We set the sensitivity of each flow switch at assembly by moving the fixed end of its return spring. Design the piece that does it.

Datum is the top of an aluminium post, 5 mm wide and 6.5 mm long, tapped M2.5 on its centreline, 2.5 mm from the end nearer the spring. An M2.5 × 8 screw with a 5 mm head goes in from above. The spring's hook, of 1.4 mm wire, lies flat round your piece with its centreline 0.9 mm above the post. At mid-setting the hook's inside bears 2.6 mm from the screw's axis, on the side away from the spring.

The spring pulls with 42 N at rest and up to 55 N in use, at 6.2 N/mm. We need 2.5 N of change each way, made with an ordinary hand tool, and it must then stay put. The place is dry and inside the case. 30,000 a year.

2.5 N at 6.2 N/mm is 0.4 mm of travel each way. An eccentric gives that in a quarter turn either side of middle: a barrel about 5.2 mm across, set 0.4 mm off the screw's axis. The screw clamps it once it is set.

The barrel is 1.8 mm high, which holds the 1.4 mm wire at the right height. Above it a hexagon, 7 mm across flats and 1.5 mm thick, takes a spanner and keeps the hook from riding up.

It is die cast in zinc, which forms the offset and the 2.6 mm hole with no machining; the thinnest wall beside the hole is 0.85 mm. The mould parts under the hexagon, and tumbling removes flash that could nick the spring. A stainless hook on zinc is a poor pair in the wet, but acceptable in a dry case.

The model, in OpenSCAD:

```openscad
// Adjuster. An eccentric in the return spring's hook: a spanner turns it, and a screw clamps it on the anchor post.

$fn = 96;

BARREL_D = 5.2;
BARREL_H = 1.8;
THROW = 0.4;  // the throw sets the spring by 2.5 N each way
ADJUSTER_AF = 7;
ADJUSTER_T = 1.5;
DRAFT = 2;
eps = 0.01;

// A round post or hole of diameter d at the height end, which widens up toward start by its draft.
module post(d, start, end, draft = 0) {
    translate([0, 0, end])
        cylinder(h = start - end, r1 = d / 2, r2 = d / 2 + (start - end) * tan(draft));
}

module barrel() {
    translate([THROW, 0, 0])
        post(BARREL_D - 0.1, BARREL_H + eps, 0, DRAFT);
}

corner_r = ADJUSTER_AF / 2 / cos(30);

module head() {
    translate([THROW, 0, BARREL_H])
        linear_extrude(height = ADJUSTER_T, scale = 1 - ADJUSTER_T * tan(DRAFT) / (ADJUSTER_AF / 2))
            rotate(30)
                circle(r = corner_r, $fn = 6);
}

difference() {
    union() {
        barrel();
        head();
    }
    post(2.6 - 2 * eps * tan(DRAFT), BARREL_H + ADJUSTER_T + eps, -eps, DRAFT);
}
```
